Job: join the hub of a small outrunner to its magnet ring, and let cooling air through to the winding. It spins at up to 65,000 rpm and passes 1.5 mN m at peak.

Datum is the top of the hub's flange, heights positive upwards.
- Hub: 3.005 to 3.012 mm across, up to 1.7 mm; flange 3.5 mm.
- Steel ring: bore 8.200 to 8.209 mm, outside 9 mm, upper end at 0.8 mm.
- Twelve magnets with alternating poles, 1.5 mm wide, bonded in the ring at equal spacing. Their upper ends belong at -0.8 mm, level with the stator; any offset loads the thrust washers. They need locating while the glue sets.
- The coils rise to -0.29 mm within 5.5 mm diameter; the stator's coating rises to -0.65 mm within 6.5 mm.
- The propeller's hub sits at 1.9 mm.

Quantity: 40,000 a year. Everything must run true.

Magnetic metal between opposite poles would short their flux, so the cap is 6061-T6 aluminium. Turning spigot, rim and hub seat in one chucking keeps them concentric; comb and vents follow by milling and drilling, then anodising. Bore and spigot are masked for it: a 0.01 mm film would narrow the bore by 0.007 to 0.01 mm, more than its whole 0.004 mm band, and thicken the spigot as much.

The bore is 3.0 mm H5, a press fit on the hub, and the underside stops on its flange. The 8.21 to 8.22 mm spigot is tight in every ring, which stops against a 9 mm rim. Either fit may be only 0.001 mm tight, and aluminium expands more than steel: about 30 K of warming would free the loosest hub, about 10 K of cooling the loosest ring. Both are therefore pressed together with retaining compound. The top ends at 1.7 mm, 0.2 mm below the propeller.

The spigot continues downwards as a skirt with a 7.5 mm bore, outside the stator. Its end at -0.8 mm stops the magnets at the right height. Below it, 0.4 mm teeth form twelve gaps of 1.54 mm that space them.

Five 1.7 mm vents on a 5.7 mm circle fit between hub and skirt. They leave 0.5 mm of metal round the hub, 0.35 mm at the countersinks.

The part in build123d (millimetres):

```python
"""Bell cap. The underside, on z = 0, seats on the hub's flange; the ring is pressed over the spigot, whose skirt stops the magnets and whose comb spaces them."""

from build123d import *

PRESS = 0.01  # interference on the diameter
LEAD_IN = 0.1  # chamfer at press fits
STATOR_LOW = 3.3
SHEETS = 14
SHEET = 0.2  # thin, as the field turns at up to 6.5 kHz
STACK = SHEETS * SHEET
STATOR_TOP = STATOR_LOW + STACK
BELL_D = 9
BELL_TOP = 8.6
CAP_RIM = 0.9
CAP_SPIGOT = 0.8
CAP_LOW = BELL_TOP - CAP_RIM - CAP_SPIGOT
CAP_CHAMFER = 0.2
CAP_SKIRT = CAP_LOW - STATOR_TOP  # the spigot runs on under the cap, and its end stops the magnets
COMB_BORE, COMB_HEIGHT = 7.5, 0.4  # the teeth under the skirt, which space the magnets
RING_BORE = 8.2
SPIGOT_D = RING_BORE + PRESS
VENTS = 5
VENT_D = 1.7
VENT_CIRCLE = 5.7
VENT_CHAMFER = 0.15
POLES = 12
MAGNET_WIDTH = 1.5
BOND = 0.02  # glue line behind and beside a magnet
COMB_GAP = MAGNET_WIDTH + 2 * BOND
HUB_D = 3
LOW = (Align.CENTER, Align.CENTER, Align.MIN)
HIGH = (Align.CENTER, Align.CENTER, Align.MAX)

with BuildPart() as cap:
    with Locations((0, 0, CAP_SPIGOT)):
        Cylinder(BELL_D / 2, CAP_RIM, align=LOW)
        chamfer(cap.edges().group_by(Axis.Z)[-1], CAP_CHAMFER)
        Cylinder(SPIGOT_D / 2, CAP_SPIGOT + CAP_SKIRT + COMB_HEIGHT, align=HIGH)
        chamfer(cap.edges().group_by(Axis.Z)[0], LEAD_IN)
    Cylinder(COMB_BORE / 2, CAP_SKIRT + COMB_HEIGHT, align=HIGH, mode=Mode.SUBTRACT)
    with BuildSketch(Plane.XY.offset(-CAP_SKIRT)):
        with PolarLocations(COMB_BORE / 2, POLES):
            Rectangle(COMB_GAP, COMB_GAP)
    extrude(amount=-COMB_HEIGHT, mode=Mode.SUBTRACT)
    with Locations((0, 0, CAP_SPIGOT + CAP_RIM)):
        Hole(HUB_D / 2)
        with PolarLocations(VENT_CIRCLE / 2, VENTS):
            CounterSinkHole(VENT_D / 2, VENT_D / 2 + VENT_CHAMFER, counter_sink_angle=90)
    chamfer(cap.edges().filter_by(GeomType.CIRCLE).filter_by(lambda e: abs(e.radius - HUB_D / 2) < 0.01).sort_by(Axis.Z)[0], LEAD_IN)

result = cap.part
```
